A gantry robot needs a crosspiece that joins two parallel carriages and carries an upright ram between them. Measured from the crosspiece's middle, the carriages' plates lie under it at 147.5 mm to each side, and the ram's plate stands against its side at 0; each plate is 124 mm long along the crosspiece and has four M8 clearance holes, 70 mm apart along it and 40 mm across. A cable-chain plate goes on top at one end, with two more M8 holes 40 mm apart across, and small cable fittings are added wherever they suit. The ram hangs with 210 N and, in an emergency stop, twists the crosspiece about its length with 200 Nm or tilts it lengthwise with 160 Nm. We need 100 a year; the same machine's uprights already use 260 m a year of 80 mm square profile with two 8 mm slots a face, 40 mm apart.

Three plates, a chain plate and loose fittings all want threads on different faces. A slotted profile gives them without drilling, and lets each plate slide to its place before it is tightened. The uprights' profile already has its slots 40 mm apart, which is the plates' hole spacing, so I saw the beam from that 6063-T6 bar. At 43 m a year, a section of its own would not repay a die.

The weight bends it little: 210 N in the middle of a 295 mm span gives 210 × 295 / 4 = 15.5 Nm. The stops are the real load: half the tilting moment, 80 Nm, bends the beam on each side of the ram, and half the twist, 100 Nm, goes to each carriage. The 80 mm square section with its closed chambers suits that better than a flat plate.

The outer plates end 147.5 + 62 = 209.5 mm from the middle. A length of 434 mm carries them fully, with 7.5 mm over at each end. The ends stay untapped, as nothing is screwed there; the 6.8 mm cores can take the pegs of end caps.

CAD program (FreeCAD, mm):

```python
"""Saddle beam. z runs along it from one end, so its middle is at z = 217."""

import math
import FreeCAD as App
import Part
from FreeCAD import Vector

POST = 80
POST_R = 4
POST_SLOT = 20
POST_LIP = 2.5
WALL = 1.6
SADDLE_LENGTH = 434
CORE = {3: 2.5, 4: 3.3, 5: 4.2, 6: 5, 8: 6.8}
UP = Vector(0, 0, 1)
BOTH = (1, -1)


def four(x, y, z):
    return [Vector(i * x, j * y, z) for i in BOTH for j in BOTH]


def outline(points, radius):
    """Face within a closed polygon, its corners rounded."""
    points = [Vector(x, y, 0) for x, y in points]
    arcs = []
    for i, p in enumerate(points):
        u = (points[i - 1] - p).normalize()
        v = (points[(i + 1) % len(points)] - p).normalize()
        angle = u.getAngle(v) / 2
        reach = radius / math.tan(angle)
        middle = p + (u + v).normalize() * (radius / math.sin(angle) - radius)
        arcs.append((p + u * reach, middle, p + v * reach))
    edges = []
    for i, arc in enumerate(arcs):
        edges.append(Part.makeLine(arcs[i - 1][2], arc[0]))
        edges.append(Part.Arc(*arc).toShape())
    return Part.Face(Part.Wire(edges))


def rounded_square(size, radius):
    h = size / 2
    return outline([(h, h), (-h, h), (-h, -h), (h, -h)], radius)


def mirrored(half):
    return half + [(-x, y) for x, y in reversed(half)]


def post_section():
    """Light 80 x 80 profile with two 8 mm slots a face and four M8 cores."""
    half = POST / 2
    slot = mirrored([(4.1, half + 1), (4.1, half - POST_LIP), (10, half - POST_LIP), (10, half - 8.5), (4.5, half - 14)])
    arm = mirrored([(13.9, 17.4), (13.9, 25), (10 - WALL, 30.7), (10 - WALL, half - WALL)])
    turned = [App.Rotation(UP, a).multVec(Vector(x, y, 0)) for a in (0, 90, 180, 270) for x, y in arm]
    room = [(p.x, p.y) for p in turned]

    cuts = []
    for angle in (0, 90, 180, 270):
        for side in BOTH:
            cuts.append(outline(slot, 0.5).translated(Vector(side * POST_SLOT, 0, 0)).rotated(Vector(0, 0, 0), UP, angle))
    cuts.append(outline(room, 1))
    for p in four(half - 5, half - 5, 0):
        cuts.append(rounded_square(10 - 2 * WALL, 2.2).translated(p))
    for p in four(POST_SLOT, POST_SLOT, 0):
        cuts.append(Part.Face(Part.Wire(Part.makeCircle(CORE[8] / 2, p, UP))))
    return rounded_square(POST, POST_R).cut(cuts).Faces[0]


beam = post_section().extrude(UP * SADDLE_LENGTH)

result = beam
Part.show(result)
```
